At one end of a battery vehicle the isolator, the charging socket and a brake-release key switch share a recess. This part is the back wall that holds them. Heights are from the floor plate it stands on.

- Floor plate: two M6 threads, 96 mm apart, 32 mm behind the wall's front face.
- A square sheet shroud, 120 mm outside and 116 mm inside, is welded to the front, from 25 to 145 mm high.
- Isolator: M32 neck, body 50 wide × 64 high × 55 mm deep behind the wall.
- Socket: M32 neck, body 48 mm round, 55 mm deep.
- Key switch: 22 mm neck, 29 mm bezel, 28 mm contacts behind.
- Pulling the charging plug: 150 N, daily.
- Open to the hall, handled with bare hands and wiped down.
- One per vehicle, 6 a year.

Plugs and keys would soon chip paint here, so I take bare stainless 304, 3 mm thick, laser-cut and folded once into an angle. The foot runs 46 mm back under the devices and is screwed down before they go in.

The wall is 130 mm wide and 150 mm high, which leaves 5 mm round the shroud's sides and top for the weld. Isolator and socket sit side by side at 67 mm height, 54 mm apart. Their bodies need 25 + 24 = 49 mm, so 5 mm remains between them. The key switch goes centrally above at 122 mm, where its contacts clear the isolator by 9 mm.

Holes are 32.5 and 22.5 mm, half a millimetre over the necks. A 150 N pull at 64 mm above the foot bends the fold with 9.6 Nm, about 50 MPa, even without the shroud's help.

The part in CadQuery (millimetres):

```python
"""Service plate."""

import cadquery as cq

SLOT_TOP = 200
FLOOR_T = 15
FLOOR_Z = SLOT_TOP + FLOOR_T
SHEET_T = 3
RECESS_Z = 300
RECESS = 120
BUTTON_HOLE = 22.5
BRACKET_FOOT = 32
CLEAR = {3: 3.4, 4: 4.5, 5: 5.5, 6: 6.6, 8: 9, 10: 11, 12: 13.5, 16: 17.5}  # ISO 273

PANEL_FOOT = [(x, BRACKET_FOOT) for x in (-48, 48)]


def upright(width, height, t):
    """An angle: its face lies on y = 0, and its foot on z = 0 points to +y."""
    foot = BRACKET_FOOT + 14
    return (
        cq.Workplane("YZ")
        .moveTo(foot, 0)
        .lineTo(2 * t, 0)
        .tangentArcPoint((0, 2 * t), relative=False)
        .lineTo(0, height)
        .lineTo(t, height)
        .lineTo(t, 2 * t)
        .tangentArcPoint((2 * t, t), relative=False)
        .lineTo(foot, t)
        .close()
        .extrude(width / 2, both=True)
    )


SERVICE_Z, KEY_Z = RECESS_Z - 18, RECESS_Z + 37
SERVICE_HOLES, KEY_HOLE = [(x, SERVICE_Z - FLOOR_Z) for x in (-27, 27)], (0, KEY_Z - FLOOR_Z)


def recess_plate(openings):
    p = upright(RECESS + 10, RECESS_Z + RECESS / 2 + 5 - FLOOR_Z, SHEET_T)
    p = p.cut(cq.Workplane("XY").pushPoints(PANEL_FOOT).circle(CLEAR[6] / 2).extrude(SHEET_T))
    for at, d in openings:
        p = p.cut(cq.Workplane("XZ").moveTo(*at).circle(d / 2).extrude(-SHEET_T))
    return p


def make_service_plate():
    """For the isolator, the charging socket and the brake release key at the far end."""
    return recess_plate([*((at, 32.5) for at in SERVICE_HOLES), (KEY_HOLE, BUTTON_HOLE)])


result = make_service_plate()
```
